The thumb of a robotic hand hangs on one bearing in front of the palm, held from one side only. This part is that bearing's support. Its datum is the middle of its foot on the palm's front face.

Requirements:
- Bearing axis 15 mm off the palm, parallel to it. The thumb turns with a bush, 3.96 mm in diameter, that runs in this part; the bush's length will be made to suit.
- The thumb reaches 75 mm from the axis and should not wobble noticeably.
- The palm is 4.5 thick. It has an opening 8.3 × 3.8 at the datum and 2.7 holes 5.5 to either side along the foot, for screws from behind.
- A rod end, 6.6 across, swings round the axis in this part's layer at a radius of 8.8, from straight above the bearing to one side.
- Rod force: up to about 70 N.
- Indoors, 300 a year.

Wobble decides the thickness. A 4.00 bore on a 3.96 bush can tilt by 0.04 over the bearing's length. At 8 mm that moves the thumb's end 0.04/8 × 75 = 0.4 mm each way; a 4.5 mm sheet would allow 0.7. So I laser-cut this from 8 mm acrylic, which also fits the 8.3 opening, and ream the bore in a jig.

The rod end leaves 8.8 − 3.3 = 5.5 mm round the axis. The top is therefore a 4.4 mm radius concentric with the bore, with 2.4 mm of wall, and the sides slope down from it to a foot 19 mm wide.

One tab, 3.5 wide, locates the foot in the palm. On either side an M2.5 hole is tapped 10 mm deep into the edge; at this thickness the sheet has room for it, so no nuts are needed.

The part in CadQuery (millimetres):

```python
"""Thumb cheek: x along the foot, y away from the palm, z through the thickness.

The origin is on the face toward the thumb, where the bush goes in; the middle of the foot is at (0, 0, 4).
"""

import cadquery as cq

SHEET = 4.5  # black cast acrylic
THUMB_CHEEK_T = 8  # the thumb's root bearing
LEAD_IN = 0.5
M2_5 = 2.5
PIVOT_CHAMFER = 0.2
THUMB_BUSH_HOLE = 4  # through the thumb's cheek
THUMB_KNUCKLE = (0, 15)
THUMB_CHEEK = [(-9.5, 0, 0), (9.5, 0, 0), (9.5, 8.5, 4), (0, 23, 4.4), (-9.5, 8.5, 4)]  # x, y, corner radius
THUMB_TAB, THUMB_BOLT, THUMB_TAP = 3.5, 5.5, 10  # its foot: a tab between two tapped holes, and their depth


def outline(corners, thickness):
    plate = cq.Workplane("XY").polyline([c[:2] for c in corners]).close().extrude(thickness)
    for x, y, radius in corners:
        if radius:
            corner = cq.selectors.NearestToPointSelector((x, y, thickness / 2))
            plate = plate.edges("|Z").edges(corner).fillet(radius)
    return plate


def tab(width, thickness, length=SHEET):
    """A tab that passes through a plate toward -y, with a lead-in."""
    return (
        cq.Workplane("XY")
        .box(width, length, thickness, centered=(True, False, False))
        .translate((0, -length, 0))
        .edges("|Z and <Y")
        .chamfer(LEAD_IN)
    )


THUMB_BOLTS = [(side * THUMB_BOLT, THUMB_CHEEK_T / 2) for side in (-1, 1)]

cheek = outline(THUMB_CHEEK, THUMB_CHEEK_T).union(tab(THUMB_TAB, THUMB_CHEEK_T))

# bush hole, with its mouth on the face toward the thumb
cheek = (
    cheek.copyWorkplane(cq.Workplane("XY", origin=(0, 0, THUMB_CHEEK_T)))
    .pushPoints([THUMB_KNUCKLE])
    .hole(THUMB_BUSH_HOLE)
    .faces("<Z")
    .edges("%CIRCLE")
    .edges(cq.selectors.RadiusNthSelector(0))
    .chamfer(PIVOT_CHAMFER)
)

# tapped holes in the foot
cheek = (
    cheek.copyWorkplane(cq.Workplane("XZ"))
    .pushPoints(THUMB_BOLTS)
    .hole(M2_5, THUMB_TAP)
)

result = cheek
```
